Two compound gears in a toy's gearbox spin on fixed pins, and one design must serve both places: 200,000 a year. Measured upward from the pin's foot:

- The ABS floor holds the pin in a 1.98 mm hole, 2.8 mm deep at one place and 5.9 mm at the other.
- The gears have 2.1 mm bores. One runs from 2.9 to 9.2 mm, the other from 6.0 to 18.1 mm.
- The lid steadies the top in 2.05 mm holes that begin at 12.9 and 18.3 mm and end at 22.1 mm.

The worst load is at the first place: 5.8 N at 4.3 mm and 1.9 N at 7.6 mm, when the motor stalls. The gears turn at up to 3,000 rpm in grease. The pin must not turn or creep out of the floor.

Plain steel wire, 2 mm thick and 21.6 mm long, suits both places; it ends 0.5 mm short of the lid holes' ends. I have it cut and chamfered on a heading machine, with no turning.

Strength isn't the issue. Between floor and lid the two loads bend it by less than 12 N mm, and 12 / 0.785 mm³ is 15 MPa. The diameter follows from the gears' bores, which leave 0.1 mm of play for grease.

The grip matters more, since the shallower hole holds only 2.8 mm. The lowest 2.5 mm are therefore knurled, 0.06 mm proud, and the rest stays smooth for the gears. The knurl has to end inside the hole: it makes the pin 2.12 mm thick, and the gear that begins at 2.9 mm has a 2.1 mm bore. In the deeper hole the same knurl sits at the bottom, well below the gear, so the pins needn't be sorted. The chamfered top finds its hole when the lid comes down.

CAD program (CadQuery, mm):

```python
"""Gear pin, upright, with its foot at z = 21.9. The knurl on its lowest 2.5 mm is not drawn."""

import cadquery as cq

WALL = 1.5
PLAY = 0.2
SHAFT_D = 2
CHAMFER = 0.3
BOX_TOP = 45.2
PIN_FOOT = 21.9
BOX_ROOF = BOX_TOP - WALL

result = (
    cq.Workplane("XY", origin=(0, 0, PIN_FOOT))
    .circle(SHAFT_D / 2)
    .extrude(BOX_ROOF - PLAY - PIN_FOOT)
    .faces("<Z or >Z")
    .edges()
    .chamfer(CHAMFER)
)
```
